A pool-cleaning robot is slightly too heavy in water and should sink upright. Two equal blocks of buoyancy go on top of its sealed motor case, under the hood. Each one:

- gives at least 1 N of net lift, and keeps most of it at 5 m depth (0.5 bar);
- sits on the flat lid of the case, over a plastic post 8 mm across and 14 mm high, whose top takes a 3.5 mm screw with a 15 mm washer;
- stays inside this room, measured from the post's axis: 27 mm toward the robot's middle, 28 mm away from it, 35 mm to each side, and 60 mm up from the lid;
- may not work loose when the robot is dropped on the poolside;
- spends its life in chlorinated water at up to 35 °C.

We need 4,000 a year.

A newton of lift takes a little over 100 cm³ of something that weighs almost nothing and takes up no water. I choose closed-cell expanded polypropylene, foamed in a shut mould, which gives the block its skin and its holes in one step.

The block is 42 x 66 mm at the foot and 50 mm high. After 2° of draft, rounded edges and the holes, about 116 cm³ remains, or 1.1 N of lift. How much of it is lost at 0.5 bar is to be tested.

The hole from below is 9.5 mm at its mouth and fits over the post. A 19 mm well from above meets it 1.5 mm above the post's top. The washer closes on the post, and so squeezes the foam under the shoulder between them by a tenth, from 15.5 to 14 mm. This keeps the block from lifting off and from turning, and the post keeps the washer from crushing the foam. With a shoulder level with the post nothing would grip the block: it could turn on its round post, and its corners, 36 mm from the axis, would leave the room of 27 and 28 mm. The screw's head stays deep inside the block, clear of the hood.

CAD program (CadQuery, mm):

```python
"""Float. The post's axis is x = y = 0, and x points away from the robot's middle. The lid's top, on which the block sits, is at z = 189."""

import math
import cadquery as cq

DRAFT = 2  # this block's walls and holes
CASE_TOP = 186
LID_T = 3
LID_Z = CASE_TOP + LID_T
POST_Z = 203
FLOAT_SIZE = (42, 66, 50)
FLOAT_SQUEEZE = 1.5  # the shoulder stands so far above the post, and the washer presses it down level: this keeps the block from turning


def slope(height, angle=DRAFT):
    return abs(height) * math.tan(math.radians(angle))


def bore(d, start, end):
    """A round cored hole along z, d across at its start and narrower at its end."""
    height = abs(end - start)
    direction = cq.Vector(0, 0, 1 if end > start else -1)
    return cq.Solid.makeCone(d / 2, d / 2 - slope(height), height, cq.Vector(0, 0, start), direction)


def outline(size, corner, less=0):
    """A rounded rectangle, drawn in by less on every side."""
    return cq.Sketch().rect(size[0] - 2 * less, size[1] - 2 * less).vertices().fillet(corner - less)


top = LID_Z + FLOAT_SIZE[2]
root = outline(FLOAT_SIZE[:2], 8)
tip = outline(FLOAT_SIZE[:2], 8, slope(FLOAT_SIZE[2]))

block = (
    cq.Workplane("XY", origin=(0, 0, LID_Z))
    .placeSketch(root, tip.moved(cq.Location(cq.Vector(0, 0, FLOAT_SIZE[2]))))
    .loft(ruled=True)
    .faces(">Z")
    .edges()
    .fillet(6)
    .cut(cq.Workplane(obj=bore(9.5, LID_Z, POST_Z + FLOAT_SQUEEZE)))
    .cut(cq.Workplane(obj=bore(19, top, POST_Z + FLOAT_SQUEEZE)))
)

result = block
```
